This deck carries the gears of a radio-control servo (20,000 a year) between a 40.3 × 20.2 mm metal case and a cover that starts 4 mm higher, with a rebate 39 × 18.9 × 0.8 mm. From the case's top face and centre: a 10 × 3 mm bearing at y -9.6, z -2 to 1, takes 111 N, with an angle sensor screwed up at z -3 (flatted 7.5 mm pilot, 1.7 mm screws through ears at z -6.5, 6.7 mm to either side in y); a 4 mm bush stands at y 1.2 under a 16 mm wheel at z 1.5 to 2.7; a 17 mm motor hangs at y 10.8 (5 mm pilot, M1.6 screws at x ±5.5, 1.5 mm clocking hole at y 6.3), its pinion reaching z 2.9. Above the motor a 2 mm pin carries a gear that rests at z 7.2 and is hollow, 7.6 mm wide, below. Case screws of 2 mm pass at (±7.6, ±17.65), with 3.8 mm sockets at y -17.65; a circuit board at z -16.2 has a 1.5 mm locating hole at (-6.8, -12.6).

So many seats at different heights, 20,000 times a year, call for one moulding. Glass-filled nylon, PA6-GF30, is stiff enough for the 111 N.

The floor is 1.2 mm thick. The bearing is pressed into a 9.96 mm seat that runs through it and down into a boss with a 1.3 mm wall. The seat's 1 mm shoulder has a flatted hole, which centres and clocks the sensor.

The motor's pinion stands where the second gear pin must go. A 7 mm bridge therefore spans it, open towards the wheel, with a 4.5 mm hub on top. The pin is pressed 3.2 mm deep into that hub.

Two 3.65 mm spigots locate the deck on the case at one end; the motor in its cradle locates the other. A fixed peg stops the motor being fitted turned round, and a long post with a peg sets the board.

The lip has 0.12 mm of play to the cover on each side. Eight small ribs, 0.04 mm tight, crush to centre it.

CAD program (CadQuery, mm):

```python
"""Gear deck."""

from math import atan2, degrees, hypot, radians, tan
import cadquery as cq

LENGTH = 40.3
WIDTH = 20.2
CORNER_R = 1
DECK_Z = 20
COVER_Z = 24
DRAFT, INNER_DRAFT = 1, 0.6
WALL, INNER_R = 1.3, 0.4
LEAD_IN = 0.3
SCREW_X, SCREW_Y = 7.6, 17.65
SCREW_CLEAR_D = 2.15
TIP_ROOM = 0.7
SPIGOT_D, SPIGOT_H = 3.65, 0.9
POST_R = 2
OUTPUT_Y = -9.6
MIDDLE_Y = OUTPUT_Y + 10.8
MOTOR_Y = MIDDLE_Y + 9.6
LIP_W, LIP_H, LIP_PLAY = 0.65, 0.8, 0.12
FLOOR_Z, DECK_SIDE = 21.2, 1.5
SWEEP_R = 8.35  # room for wheel 1
CRUSH_R, CRUSH, CRUSH_SHIFT = 0.5, 0.04, 1.3  # eight crush ribs on the lip centre the top cover
SEAT_SINK, SEAT_FLOOR = 0.2, 1  # the lower bearing lies in the floor, on a shoulder
PEG_D = 1.4
MOTOR_PEG_Y = -4.5
MOTOR_PEG_H = 0.9
BOARD_POST_AT, BOARD_POST_D, BOARD_POST_GAP, BOARD_PEG_H = (-6.8, -12.6), 2.8, 0.15, 1.5
BRIDGE_D, BRIDGE_UNDER_Z, BRIDGE_Z = 7, 23.2, 24.4
HUB_D, HUB_Z, HUB_SWEEP_R = 4.5, 27.2, 7.8
SHUT_OFF = 3
TIGHT_D = 1.98
LONG_PIN = 13.8
SHORT_PIN = 9.8
BUSH_D = 4
DECK_BUSH_H = 1.4
BUSH_PRESS, BUSH_FLANGE_D, BUSH_FLANGE_T = 0.04, 5, 0.4  # the bushes are knurled
SHORT_PIN_Z = DECK_Z + LONG_PIN - SHORT_PIN
LOWER_BEARING_D, LOWER_BEARING_W = 10, 3
LOWER_BEARING_Z = FLOOR_Z - SEAT_SINK - LOWER_BEARING_W
SEAT_PRESS = 0.04
LOWER_SEAT_D = LOWER_BEARING_D - SEAT_PRESS
MOTOR_PILOT_D = 5
MOTOR_SCREW_X = 5.5
MOTOR_SCREW_D = 1.6
POT_Z = LOWER_BEARING_Z - SEAT_FLOOR
POT_H = 4.5
POT_PILOT_D = 7.5
POT_PILOT_FLAT = 3.2
POT_PILOT_PLAY = 0.04
POT_SCREW_Y = 6.7
POT_EAR_T = 1
POT_SCREW_D, POT_SCREW_L, POT_SCREW_PILOT_D = 1.7, 5, 1.35
BOARD_Z = 3
BOARD_T = 0.8
CORNERS = [(sx * SCREW_X, sy * SCREW_Y) for sy in (-1, 1) for sx in (-1, 1)]
LEAD_END = CORNERS[:2]  # the deck's two spigots; at the other end the motor sets it on the cradle


def level(z):
    return cq.Workplane("XY", origin=(0, 0, z - DECK_Z))


def rounded(width, length, r):
    return cq.Sketch().rect(width, length).vertices().fillet(r)


def cone(x, y, z, bottom_r, top_r, height):
    """A cone that stands on (x, y, z)."""
    return cq.Workplane(obj=cq.Solid.makeCone(bottom_r, top_r, height, cq.Vector(x, y, z)))


def flatted(d, flat, grown=0):
    """A circle with one flat, toward +x."""
    return cq.Sketch().circle(d / 2 + grown).push([(flat + grown + d / 2, 0)]).rect(d, d, mode="s")


def corner_blocks(reach, depth):
    """Four blocks that fill the case's corners, each to a radius round its screw."""
    grown = depth * tan(radians(INNER_DRAFT))
    side = 4 * reach + 2 * grown
    return (
        cq.Workplane("XY", origin=(0, 0, -depth))
        .rarray(2 * (SCREW_X + reach), 2 * (SCREW_Y + reach), 2, 2)
        .placeSketch(rounded(side, side, reach + grown))
        .extrude(depth, taper=INNER_DRAFT)
    )


def gear_room(depth, side=WALL):
    """The room inside the walls, between the four screw posts, from z = 0 down."""
    x, y = WIDTH / 2 - side, LENGTH / 2 - WALL

    def is_rounded(edge):
        c = edge.Center()
        at_floor = c.z < -depth + 1e-3
        at_wall = abs(c.x) > x - 0.1 or abs(c.y) > y - 0.1
        return at_floor or (c.z < -1e-3 and at_wall)

    return (
        cq.Workplane("XY")
        .rect(2 * x, 2 * y)
        .extrude(-depth, taper=INNER_DRAFT)
        .cut(corner_blocks(POST_R, depth))
        .edges()
        .filter(is_rounded)
        .fillet(INNER_R)
    )


def peg(length):
    """A locating peg that hangs from z = 0."""
    return cq.Workplane("XY").circle(PEG_D / 2).extrude(-length).edges("<Z").chamfer(LEAD_IN)


floor = FLOOR_Z - DECK_Z

# Tray with a locating lip
deck = level(DECK_Z).placeSketch(rounded(WIDTH, LENGTH, CORNER_R)).extrude(COVER_Z - DECK_Z, taper=INNER_DRAFT)
inset = WALL - LIP_W + LIP_PLAY
lip = level(COVER_Z).placeSketch(rounded(WIDTH - 2 * inset, LENGTH - 2 * inset, CORNER_R / 2)).extrude(LIP_H)
deck = deck.union(lip).edges(">Z").chamfer(LEAD_IN, LEAD_IN / 2)
lip_top = COVER_Z + LIP_H
deck = deck.cut(gear_room(lip_top - FLOOR_Z, DECK_SIDE).translate((0, 0, lip_top - DECK_Z)))

# Crush ribs at the solid corners take up the lip's play
rib_inset = WALL - LIP_W + CRUSH_R - CRUSH
for x, y in ((WIDTH / 2 - rib_inset, SCREW_Y - CRUSH_SHIFT), (SCREW_X - CRUSH_SHIFT, LENGTH / 2 - rib_inset)):
    ribs = level(COVER_Z).rarray(2 * x, 2 * y, 2, 2).circle(CRUSH_R).extrude(LIP_H)
    deck = deck.union(ribs.edges(">Z").chamfer(LEAD_IN))

# Bridge over the motor pinion, open toward wheel 1, with the seat of the far pin
for z, top_z, r, sweep_r, angle in (
    (FLOOR_Z, BRIDGE_Z, BRIDGE_D / 2, SWEEP_R, DRAFT),
    (BRIDGE_UNDER_Z, HUB_Z, HUB_D / 2, HUB_SWEEP_R, INNER_DRAFT),
):
    height = top_z - z
    slope = height * tan(radians(angle))
    sweep_room = cone(0, MIDDLE_Y, z - DECK_Z, sweep_r, sweep_r + slope, height)
    deck = deck.union(cone(0, MOTOR_Y, z - DECK_Z, r, r - slope, height).cut(sweep_room))
rise = BRIDGE_UNDER_Z - FLOOR_Z
pilot_r = MOTOR_PILOT_D / 2
deck = (
    deck.cut(level(DECK_Z).pushPoints([(0, MOTOR_Y)]).circle(pilot_r + 0.01).extrude(floor))
    .cut(cone(0, MOTOR_Y, 0, pilot_r + LEAD_IN, pilot_r, LEAD_IN))
    .cut(cone(0, MOTOR_Y, floor, pilot_r + 0.01, pilot_r - rise * tan(radians(SHUT_OFF)), rise))
    .cut(level(SHORT_PIN_Z).pushPoints([(0, MOTOR_Y)]).circle(TIGHT_D / 2).extrude(HUB_Z - SHORT_PIN_Z))
)

# Corner spigots, and the peg that clocks the motor
deck = deck.union(level(DECK_Z).pushPoints(LEAD_END).circle(SPIGOT_D / 2).extrude(-SPIGOT_H))
deck = deck.edges("<Z").chamfer(LEAD_IN, LEAD_IN / 2)
deck = deck.union(peg(MOTOR_PEG_H).translate((0, MOTOR_Y + MOTOR_PEG_Y, 0)))

# Boss for the lower bearing, with the potentiometer's two screw bosses and the root of the board's post
seat_r, ear_z = LOWER_SEAT_D / 2, POT_Z - POT_H + POT_EAR_T
root_x, root_y = BOARD_POST_AT[0], BOARD_POST_AT[1] - OUTPUT_Y
root_w = BOARD_POST_D + 2 * INNER_R
deck = deck.union(level(DECK_Z).pushPoints([(0, OUTPUT_Y)]).circle(seat_r + WALL).extrude(POT_Z - DECK_Z))
deck = deck.union(
    level(DECK_Z)
    .pushPoints([(root_x / 2, OUTPUT_Y + root_y / 2)])
    .slot2D(hypot(root_x, root_y) + root_w, root_w, degrees(atan2(root_y, root_x)))
    .extrude(POT_Z - DECK_Z)
)
pot_screws = [(0, OUTPUT_Y + side * POT_SCREW_Y) for side in (-1, 1)]
for x, y in pot_screws:
    deck = deck.union(cone(x, y, ear_z - DECK_Z, POT_SCREW_D, POT_SCREW_D + 0.08, DECK_Z - ear_z))
deck = deck.cut(
    level(ear_z).pushPoints(pot_screws).circle(POT_SCREW_PILOT_D / 2).extrude(POT_SCREW_L - POT_EAR_T + TIP_ROOM)
)

# Post that sets the board's lead end while the motor is soldered, and keeps it on its ledges
post_end = BOARD_Z + BOARD_T + BOARD_POST_GAP
post_h = POT_Z - post_end
post_end_r = BOARD_POST_D / 2 - post_h * tan(radians(INNER_DRAFT))
deck = deck.union(cone(*BOARD_POST_AT, post_end - DECK_Z, post_end_r, BOARD_POST_D / 2, post_h))
deck = deck.union(peg(BOARD_PEG_H).translate((*BOARD_POST_AT, post_end - DECK_Z)))

# Bearing seat; the flatted hole in its shoulder centres and clocks the potentiometer
bore = [(0, LOWER_BEARING_Z), (seat_r, LOWER_BEARING_Z), (seat_r, FLOOR_Z - LEAD_IN), (seat_r + LEAD_IN / 2, FLOOR_Z), (0, FLOOR_Z)]
deck = deck.cut(
    cq.Workplane("XZ", origin=(0, OUTPUT_Y, 0))
    .polyline([(r, z - DECK_Z) for r, z in bore])
    .close()
    .revolve(360, (0, 0, 0), (0, 1, 0))
)
deck = deck.cut(
    cq.Workplane("XY", origin=(0, OUTPUT_Y, POT_Z - DECK_Z))
    .placeSketch(flatted(POT_PILOT_D, POT_PILOT_FLAT, POT_PILOT_PLAY))
    .extrude(SEAT_FLOOR)
)

# Holes for screws and bush
for x, y in CORNERS:
    deck = deck.cut(
        cone(x, y, -SPIGOT_H, SCREW_CLEAR_D / 2, SCREW_CLEAR_D / 2 + 0.06, COVER_Z + LIP_H - DECK_Z + SPIGOT_H)
    )
deck = (
    deck.cut(
        level(DECK_Z)
        .pushPoints([(-MOTOR_SCREW_X, MOTOR_Y), (MOTOR_SCREW_X, MOTOR_Y)])
        .circle(MOTOR_SCREW_D / 2 + 0.1)
        .extrude(floor)
    )
    .cut(level(DECK_Z).pushPoints([(0, MIDDLE_Y)]).circle((BUSH_D - BUSH_PRESS) / 2).extrude(floor))
    .cut(
        level(DECK_Z + DECK_BUSH_H)
        .pushPoints([(0, MIDDLE_Y)])
        .circle(BUSH_FLANGE_D / 2 + 0.1)
        .extrude(-BUSH_FLANGE_T)
    )
)

result = deck
```
